Hand rails on a mobile toilet stand on a 10 mm aluminium base plate. Each rail has two legs of stainless tube, 25 mm outside, and each leg needs a foot that ties it to the plate.

Measured from the tube's axis:
- Towards the drive wheel, the plate ends at 20 mm at the rear leg.
- Away from the wheel, a caster's mounting covers the plate's underside from 54 mm on at the front leg.
- The plate's outer edge is 34 mm to the side.
- The top of the plate is free away from the wheel.

The foot is fixed from under the plate, where nothing may stand proud.

Load: a 300 N sideways push at the middle of the rail's top, 645 mm above the plate, shared by two legs. That is 97 N m at each foot, across the line from wheel to caster.

It is wiped with disinfectant daily. One shape must serve all 80 legs a year.

The tube is stainless and gets welded on, so the foot is stainless 304 too. It is a flat plate, laser-cut and then tapped.

The tube stands in a 25.3 mm hole. The plate ends 20 mm away on the wheel's side, so all four screws go on the other side, and the foot runs from -20 to 60 mm. The M6 threads are at 19 and 44 mm, 18 mm either side of the middle. At 44 mm a countersunk head ends at 51 mm, clear of the caster's mounting. Tapping the foot itself lets the screws come from below, with flush heads.

With the screws to one side, the sideways push twists the foot between tube and screws. Taken wholly as twist, 97 N m on a section of 52 × 8 mm gives about 95 MPa, where 304 yields in shear near 120. At 6 mm thickness it would be about 166 MPa and yield.

The model, in CadQuery:

```python
"""Rail foot."""

import cadquery as cq

SIDES = (-1, 1)  # left, right
RAIL_D = 25
RAIL_FOOT_X, RAIL_FOOT_W, RAIL_FOOT_T = (-20, 60), 52, 8
RAIL_FOOT_HOLES = [(x, s * 18) for x in (19, 44) for s in SIDES]

foot = (
    cq.Workplane("XY")
    .center(sum(RAIL_FOOT_X) / 2, 0)
    .rect(RAIL_FOOT_X[1] - RAIL_FOOT_X[0], RAIL_FOOT_W)
    .extrude(RAIL_FOOT_T)
    .edges("|Z")
    .fillet(3)
)
foot = foot.cut(cq.Workplane("XY").circle((RAIL_D + 0.3) / 2).extrude(RAIL_FOOT_T))
foot = foot.cut(cq.Workplane("XY").pushPoints(RAIL_FOOT_HOLES).circle(6 / 2).extrude(RAIL_FOOT_T))

result = foot
```
